A pallet robot's conveyor deck stands on four short legs. This part joins the bottom of one leg to the chassis.

Positions are from the leg's axis, x along the robot:
- The leg is a 60 mm square steel tube with a 4 mm wall.
- Below lies a 10 mm aluminium plate, backed by a steel seat with M12 threads at x = ±70 mm.
- A 10 mm locating dowel may stand at x = -70, y = 28 mm. The chassis is drilled in a jig, so allow 0.5 mm on the dowel.
- A 3 mm sheet bracket for the casing rests on the part's top. It covers x = 0 to 70 and starts 35 mm from the axis on one side; it needs at least 8 mm to stand on.
- Worst load, with a full pallet balanced on the deck's end: 13 kN down, or 2 kN up on the far legs.
- Indoors, dry.

The yearly need is 600.

A flat plate does all of this, so it is laser-cut from 12 mm S235 and welded to the tube.

It is 190 mm long, which leaves 25 mm beyond each M12 screw's axis. The screws sit 40 mm outside the tube's face, so an 18 mm head and its key clear the weld. The width of 90 mm follows from the casing bracket: the plate reaches 45 mm from the axis and gives it 10 mm to stand on.

In uplift each screw holds 1 kN at 40 mm from the tube: 40,000 / (90 x 12² / 6) = 19 MPa. Downward, 13 kN spreads over the plate at under 1 MPa, which the aluminium takes easily.

Welding moves the plate a little, so its holes are drilled afterwards in a jig: 13.5 mm for the screws and 10.5 mm for the dowel.

The part in CadQuery (millimetres):

```python
"""Pedestal foot."""

import cadquery as cq

CLEAR = {3: 3.4, 4: 4.5, 5: 5.5, 6: 6.6, 8: 9, 10: 11, 12: 13.5}  # clearance holes, ISO 273 medium
DOWEL_SLIP = 10.5  # both frames are drilled in jigs after welding
PAD = (190, 90, 12)
PAD_BOLT = 70
DOWEL = (-70, 28)

foot = (
    cq.Workplane("XY")
    .box(*PAD, centered=(True, True, False))
    .edges("|Z")
    .fillet(10)
)


def pierce(body, d, *points):
    holes = cq.Workplane("XY").pushPoints(points).circle(d / 2).extrude(PAD[2])
    return body.cut(holes)


foot = pierce(foot, CLEAR[12], (-PAD_BOLT, 0), (PAD_BOLT, 0))
foot = pierce(foot, DOWEL_SLIP, DOWEL)

result = foot
```
